- Folding propeller blade for a spraying drone, on rotors that turn clockwise seen from above; two to a rotor.
- Datum: the blade's pivot, a fixed 8 mm pin standing 22 mm from the rotor axis.
- The root lies in an 11 mm gap between hub and plate. Two friction washers, 15 x 0.5 mm, and a spring washer that takes 0.8 mm share that gap.
- Each rotor must lift 45 N at 4,150 rpm on 1.3 N m, and 94 N at 6,000 rpm.
- The tip may reach 300 mm from the rotor axis.
- By hand the blade swings back 92 degrees for transport.
- Dust, droplets and sun. 18,000 a year.

Pull rules the root and lift rules the wing. The blade is 270 mm long from its pivot, so the tip runs at 292 mm. At 44 g, with its centre 117 mm from the axis, it pulls with 2.0 kN at 6,000 rpm.

The eye is 24 mm wide and 9.2 mm deep round the pin, thinning to 6.5 mm at its rim. Beside the 8.2 mm hole that leaves about 120 mm², or 17 MPa. The shank leaves the eye at nearly full width, so there is no neck.

The wing has 224 mm of pitch: 23 degrees at its widest chord of 54 mm, falling to 7 at the tip, where it is 1.8 mm thick.

It is moulded in glass-filled nylon. A flat on the heel takes the gate, so the fibres lie along the span, where the pull is.

The model, in build123d:

```python
"""Blade CW."""

import math
from build123d import *

BLADE_PIVOT_R = 22
BLADE_ROOT = (24, 9.2, 6.5)  # the eye's diameter, its depth round the pin and at the rim
BLADE_HEEL = -11.7  # a flat for the gate
PIN_D = 8  # the pin lies in reamed holes of hub and plate, and takes the blade's pull of 2 kN at full speed in double shear
BLADE_WASHER = (15, 8.4, 0.5)
BLADE_PITCH = 224
BLADE = [  # station, leading and trailing edge, thickness, share of the pitch angle, share of the shank's full section
    (0, 11, -11, 5.8, 0, 1), (14, 13, -15, 6.2, 0.04, 1), (40, 15, -26, 6.2, 0.62, 0.4), (62, 16, -34, 4.8, 1, 0),
    (110, 16, -30, 4, 1, 0), (170, 13, -23, 3.2, 1, 0), (230, 9, -16, 2.4, 1, 0), (270, 6, -10, 1.8, 1, 0)]
BLADE_STEP = 10
AEROFOIL = [(0, 0, 0), (0.04, 0.42, 0.55), (0.15, 0.82, 0.88), (0.31, 1, 0.98), (0.5, 0.9, 1), (0.69, 0.62, 0.98), (0.85, 0.32, 0.88), (0.96, 0.09, 0.55), (1, 0, 0)]  # share of the chord, and of the thickness in wing and shank
BLADE_EDGE = 0.9
BLADE_CAMBER = 0.3


def tan(degrees):
    return math.tan(math.radians(degrees))


def turned(profile, axis=Axis.Z):
    """A solid of revolution from (radius, station) corners, about Z or X."""
    with BuildPart() as solid:
        with BuildSketch(Plane.XZ):
            with BuildLine():
                Polyline(*(profile if axis == Axis.Z else [(x, r) for r, x in profile]), close=True)
            make_face()
        revolve(axis=axis)
    return solid.part


def blade_row(station):
    """The blade's sizes at a station, on curves that pass through the rows of BLADE and never overshoot them."""
    rates = [[(v - u) / (b[0] - a[0]) for u, v in zip(a, b)] for a, b in zip(BLADE, BLADE[1:])]
    slopes = [rates[0], *([2 * p * q / (p + q) if p * q > 0 else 0 for p, q in zip(a, b)] for a, b in zip(rates, rates[1:])), rates[-1]]
    k = sum(row[0] <= station for row in BLADE[1:-1])
    span = BLADE[k + 1][0] - BLADE[k][0]
    t = (station - BLADE[k][0]) / span
    return [a + (b - a) * t * t * (3 - 2 * t) + span * t * (1 - t) * (p * (1 - t) - q * t) for a, b, p, q in zip(BLADE[k], BLADE[k + 1], slopes[k], slopes[k + 1])]


BLADE_STATIONS = range(0, BLADE[-1][0] + 1, BLADE_STEP)


def blade_section(station):
    """Upper and lower side of an aerofoil from leading to trailing edge, as (y, z)."""
    _, lead, trail, thickness, twist, shank = blade_row(station)
    pitch = twist * math.degrees(math.atan(BLADE_PITCH / (2 * math.pi * (BLADE_PIVOT_R + station))))
    edge = BLADE_EDGE * (1 + shank)
    sides = []
    for way in (1, -1):
        points = []
        for along, slim, full in AEROFOIL:
            y, depth = lead + (trail - lead) * along, edge + (thickness - edge) * (slim + (full - slim) * shank)
            points.append((y, y * tan(pitch) + way * depth / 2 + BLADE_CAMBER * pitch * along * (1 - along)))
        sides.append(points)
    return sides


def chord_line(points):
    return Edge.make_spline([Vector(p) for p in points], parameters=list(range(len(points))))


def make_blade_ccw():
    """The shank leaves the eye at the full width and depth of its rim, and flows into the wing: 22 MPa all along at full speed, 14 in hover."""
    # Blades are weighed and paired within 0.1 g, and each propeller is balanced
    with BuildPart() as wing:
        for station in BLADE_STATIONS:
            upper, lower = blade_section(station)
            with BuildSketch(Plane.YZ.offset(station)):
                with BuildLine():
                    add(chord_line(upper))
                    Line(upper[-1], lower[-1])
                    add(chord_line(lower[::-1]))
                    Line(lower[0], upper[0])
                make_face()
        loft()
        radius, half, web = (size / 2 for size in BLADE_ROOT)
        side = [(BLADE_WASHER[0] / 2, half), (BLADE_WASHER[0] / 2 + 0.3, web), (radius - 1, web), (radius - 0.1, web - 1)]
        add(turned([(0, half), *side, (radius, 0), *((r, -z) for r, z in reversed(side)), (0, -half)]), rotation=(0, 0, 180))
        split(bisect_by=Plane.YZ.offset(BLADE_HEEL))
        Hole(PIN_D / 2 + 0.1)
    return wing.part


with BuildPart() as wing:
    mirror(make_blade_ccw(), about=Plane.XZ)

result = wing.part
```
